- Task: pinion and shaft of a micro servo's third gear, 884 rpm, oiled and greased.
- Datum: underside of the wheel pressed on it, z = 0. That wheel is 0.5 thick and hardened, its hole toothed for a 7-tooth stub and 2.39 across.
- It drives a 23-tooth wheel (module 0.3, 25°, shift −0.45) at 4.5 mm centres, between z 0.75 and 1.65. 27 N at stall; the pressed-on wheel takes 9 N.
- Bearings: two ruby cups, bore 1.0, depth 0.85. The lower one opens at −1.33, the upper at 3.90; each has a 0.25 mm entry cone.
- A loose gear with a 1.02 bore, chamfered 0.15 × 45° at its upper end, runs on the shaft from −1.30 to −0.03.
- 10,000 pieces a year.

The pinion's root circle is only 1.62 mm, so a bore for a separate pin would leave 0.3 mm of wall. I make pinion and shaft one piece in 16MnCr5: turned, hobbed, case-hardened and ground.

Both pivots are 0.99 mm, which gives 0.01 mm of play in the rubies. The worst bending is above the teeth: about 12.6 N at the upper cup, 2.6 mm away, gives 12.6 × 2.6 / 0.095 = 345 MPa at stall. A 0.25 mm fillet eases that root. The one under the teeth is only 0.15 mm, as large as the loose gear's chamfer allows: with 0.25 mm the shaft would still be 1.01 mm across at the chamfer's inner edge, z −0.18, so the gear would have 0.01 mm of play there instead of 0.03 and ride on the fillet. The bending there allows the smaller one: about 15 N at the lower cup, the loose gear's load included, 1.8 mm away, gives at most 15 × 1.8 / 0.095 = 284 MPa. With the notch that is 1.56 × 284 = 443 MPa, against 1.35 × 345 = 466 MPa above the teeth.

Seven teeth with +0.45 shift run up to 1.75, just past the driven wheel. Over the first 0.5 mm they are turned down to 2.4 mm for the pressed wheel, 0.01 mm tight, as its hard skin can't stretch more. The shaft ends 0.03 mm short of the lower cup's floor and 0.08 mm short of the upper one's, which takes up the scatter of the bearings' heights.

The model, in OpenSCAD:

```openscad
// Third pinion. Its z = 0 is the underside of the pressed-on wheel; TOP_H, OUTPUT_WHEEL_TOP and the constants with _Z count from the servo's own zero, 0.6 higher.

$fn = 96;
eps = 0.01;

TOP_H = 5.6;
SMALL_LEAD_IN = 0.1;  // on the stub's end
MODULE = 0.3;
PRESSURE_ANGLE = 25;  // no undercut on 7 teeth
SHIFT = 0.45;
BACKLASH = 0.006;  // off each tooth
STAGES = [[7, 22], [7, 23], [7, 23], [7, 23], [8, 24]];  // pinion and wheel teeth, from the motor on
TOPPING = 0.1;  // off a pinion's diameter, to keep a land on the teeth
STUB_D = 2.4;  // a pinion's teeth are turned down to this where its wheel sits
FACES = [0.4, 0.4, 0.5, 0.9, 1.9];  // wheel widths, from the motor on
WHEEL_GAP = 0.25;  // outlasts the end play and tilt of two gears
GEAR_PLAY = 0.03;  // at each thrust face on an arbor
BEARING_W = 2;
BEARING_LIP = 0.3;
HUB_H = 0.1;
BEARING_TOP_Z = TOP_H - BEARING_LIP;
BEARING_Z = BEARING_TOP_Z - BEARING_W;
CEILING_Z = BEARING_Z;
OUTPUT_WHEEL_TOP = BEARING_Z - HUB_H;
function sum_from(v, k) = k < len(v) ? v[k] + sum_from(v, k + 1) : 0;
WHEEL_Z = [for (k = [0:4]) OUTPUT_WHEEL_TOP - sum_from(FACES, k) - WHEEL_GAP * (4 - k)];
OVERHANG = 0.1;  // of a pinion, beyond the wheel that it drives
THIRD_PINION_L = FACES[2] + WHEEL_GAP + FACES[3] + OVERHANG;
PIVOT_BORE = 1;  // of the jewels, the two ruby cups
PIVOT_PLAY = 0.01;
PIVOT_D = PIVOT_BORE - PIVOT_PLAY;
PIVOT_ROOT_R = 0.25;  // over the teeth
SHANK_ROOT_R = 0.15;  // under them: no larger than the chamfer in the loose gear's bore
PIVOT_LEAD_IN = 0.15;  // on the shaft's ends
JEWEL_CUP = 0.85;
JEWEL_SHAKE = 0.08;  // over the arbor, for the scatter of both cases and both jewels
LOWER_JEWEL_Z = WHEEL_Z[0] - GEAR_PLAY;
UPPER_JEWEL_Z = CEILING_Z;
THIRD_ARBOR = [
    WHEEL_Z[2] - LOWER_JEWEL_Z + JEWEL_CUP - GEAR_PLAY,
    UPPER_JEWEL_Z + JEWEL_CUP - JEWEL_SHAKE - WHEEL_Z[2] - THIRD_PINION_L
];
FLANK_STEPS = 16;

function polar(radius, degrees) = radius * [cos(degrees), sin(degrees)];

function pinion_tip(teeth) = MODULE * (teeth + 2 + 2 * SHIFT) - TOPPING;

function involute(angle) = tan(angle) * 180 / PI - angle;

// Involute teeth, the first one on +x.
module gear_outline(teeth, shift, tip_d, backlash = BACKLASH) {
    base_r = MODULE * teeth / 2 * cos(PRESSURE_ANGLE);
    root_r = MODULE * (teeth / 2 - 1.25 + shift);
    half = (90 + (2 * shift * tan(PRESSURE_ANGLE) - backlash / MODULE) * 180 / PI) / teeth
        + involute(PRESSURE_ANGLE);
    last = acos(2 * base_r / tip_d);
    flank = [for (i = [0:FLANK_STEPS]) let (a = last * i / FLANK_STEPS)
        [base_r / cos(a), half - involute(a)]];

    circle(root_r);
    for (k = [0:teeth - 1])
        rotate(k * 360 / teeth)
            polygon([
                [0, 0],
                for (p = flank) polar(p[0], -p[1]),
                [tip_d / 2, 0],
                for (i = [FLANK_STEPS:-1:0]) polar(flank[i][0], flank[i][1])
            ]);
}

// A pinion; over the length stub its teeth are turned down to take a wheel. The stub ends in a lead-in.
module pinion(teeth, length, stub) {
    seat_r = STUB_D / 2;
    difference() {
        linear_extrude(length)
            gear_outline(teeth, SHIFT, pinion_tip(teeth));
        rotate_extrude()
            polygon([
                [2 * seat_r, -eps],
                [2 * seat_r, stub],
                [seat_r, stub],
                [seat_r, SMALL_LEAD_IN],
                [seat_r - SMALL_LEAD_IN - eps, -eps]
            ]);
    }
}

// A solid pinion between its shank and its upper pivot.
module arbor(stage, length, shank, pivot) {
    r = PIVOT_D / 2;
    top = length + pivot;
    pinion(STAGES[stage][0], length, FACES[stage - 1]);
    rotate_extrude()
        polygon([
            [0, -shank],
            [r - PIVOT_LEAD_IN, -shank],
            [r, -shank + PIVOT_LEAD_IN],
            for (i = [0:12])
                [r + SHANK_ROOT_R, -SHANK_ROOT_R] + polar(SHANK_ROOT_R, 180 - 7.5 * i),
            for (i = [0:12])
                [r + PIVOT_ROOT_R, length + PIVOT_ROOT_R] + polar(PIVOT_ROOT_R, 270 - 7.5 * i),
            [r, top - PIVOT_LEAD_IN],
            [r - PIVOT_LEAD_IN, top],
            [0, top]
        ]);
}

arbor(3, THIRD_PINION_L, THIRD_ARBOR[0], THIRD_ARBOR[1]);
```
